- Job: ties the left and right halves of a 13 kg competition robot together, low down, near one end.
- The halves' inner faces stand 264 mm apart. A tapped block, 26.8 mm wide and 10 high, joins each end to its plate. Its side threads lie 16 mm in from the plate and 5.5 mm above the block's base.
- Ball ramps and a cover fix to it with M4 screws at 44 and 60 mm either side of the middle, 8 mm above its underside.
- Its underside is 10 mm above the floor. Balls of 127 mm roll over it, so every millimetre of height is a bump.
- In a 10 g side knock it passes up to 640 N along its length.
- Quantity: two a year.

The ball has to climb over this piece, so I want the lowest section that still takes screws from the side. A stock aluminium channel, 32 × 12 mm with 2.5 mm walls, lies with its open side up. The end blocks fit its 27 mm inside width with 0.2 mm of play.

I saw it to 264 mm and drill 4.3 mm holes through both walls at 8 mm pitch, 32 in each. The pattern hits every position asked for: 44, 60, and 116 for the end blocks. It also leaves spare holes for whatever the team adds later. The holes sit 8 mm up, which leaves 1.85 mm of wall above them.

The side knock is mild. 640 N over about 106 mm² of net section is 6 MPa. The end blocks' screws bring it in 8 mm up, 5.4 mm above that section's centroid, and the bending adds 36 MPa at the walls' top edges. That makes 42 MPa, and 6061-T6 yields at about 240 MPa. The channel is anodised after drilling.

The model, in CadQuery:

```python
"""Cross channel. Open side up, its back on z = 0."""

import cadquery as cq

M4 = 4.3
TUNNEL = 132  # inner face of an inner plate
SILL = 10
CHANNEL_W = 32
CHANNEL_H = 12
CHANNEL_WALL = 2.5
GRID = 8
CHANNEL_HOLE_Z = 18
BASE = (True, True, False)

CHANNEL_HOLES = [x + GRID / 2 for x in range(-TUNNEL + GRID // 2, TUNNEL - GRID // 2, GRID)]

trough = cq.Workplane("XY", origin=(0, 0, CHANNEL_WALL)).box(
    2 * TUNNEL, CHANNEL_W - 2 * CHANNEL_WALL, CHANNEL_H, centered=BASE
)
holes = (
    cq.Workplane("XZ")
    .pushPoints([(x, CHANNEL_HOLE_Z - SILL) for x in CHANNEL_HOLES])
    .circle(M4 / 2)
    .extrude(CHANNEL_W, both=True)
)
channel = (
    cq.Workplane("XY")
    .box(2 * TUNNEL, CHANNEL_W, CHANNEL_H, centered=BASE)
    .cut(trough)
    .cut(holes)
)

result = channel
```
